Two ball bushings share one guide bore in the carriage of a small pneumatic slide, and something has to keep them at its ends. That is this part.

The bore is 22.225 mm across. Measured from one end of the carriage, washers close it at 4.025 mm and at 122.975 mm. Each bushing is 31.75 mm long; in the middle of its end face lies a wiper, 18.5 mm across, which must not be pressed. The bushings should float with about 0.2 mm of play in all. A 12.7 mm shaft runs through without touching.

The only load is the push of a 19 g bushing when the carriage stops, at up to 800 m/s² if it is empty. Grease is present. 1000 a year.

The load is tiny: 0.019 kg x 800 m/s² = 15 N. So the part only has to be light, square and the right length.

Between the washers there is 118.95 mm. Two bushings take 63.5 mm and the play 0.2 mm, which leaves 55.25 mm.

A sawn length of 6061-T6 tube, faced and chamfered on a lathe, does the job with little waste. The outside is 22 mm, so it slides freely into the 22.225 mm bore. The 19 mm inside leaves a 1.5 mm wall that meets the bushing's sleeve, misses the 18.5 mm wiper and stays 3 mm clear of the shaft. Chamfers of 0.3 mm keep the ends from scraping the reamed bore on the way in.

The part in CadQuery (millimetres):

```python
"""Bushing spacer. Keeps the bushings at the ends of their bore.

Its axis is z. The origin is its middle, 63.5 mm from either end of the carriage."""

import cadquery as cq

INCH = 25.4
BODY_L = 5 * INCH
END_GAP = INCH / 8  # between the carriage and the slide's fixed end plate at the end of the stroke
EDGE = 0.3  # edge break and lead-in
BUMPER_T = 5.7
WASHER_T = 1.5
WASHER_SUNK = BUMPER_T - END_GAP
WASHER_SEAT = WASHER_SUNK + WASHER_T  # from the carriage's end to the washer's inner face
BUSH_L = 1.25 * INCH
SPACER_D, SPACER_BORE, STACK_PLAY = 22, 19, 0.2
BUSH_SUNK = WASHER_SEAT + STACK_PLAY / 2
SPACER_L = BODY_L - 2 * (BUSH_SUNK + BUSH_L)

spacer = (
    cq.Workplane("XY")
    .cylinder(SPACER_L, SPACER_D / 2)
    .edges("%CIRCLE")
    .chamfer(EDGE)
    .faces(">Z")
    .workplane()
    .hole(SPACER_BORE)
)

result = spacer
```
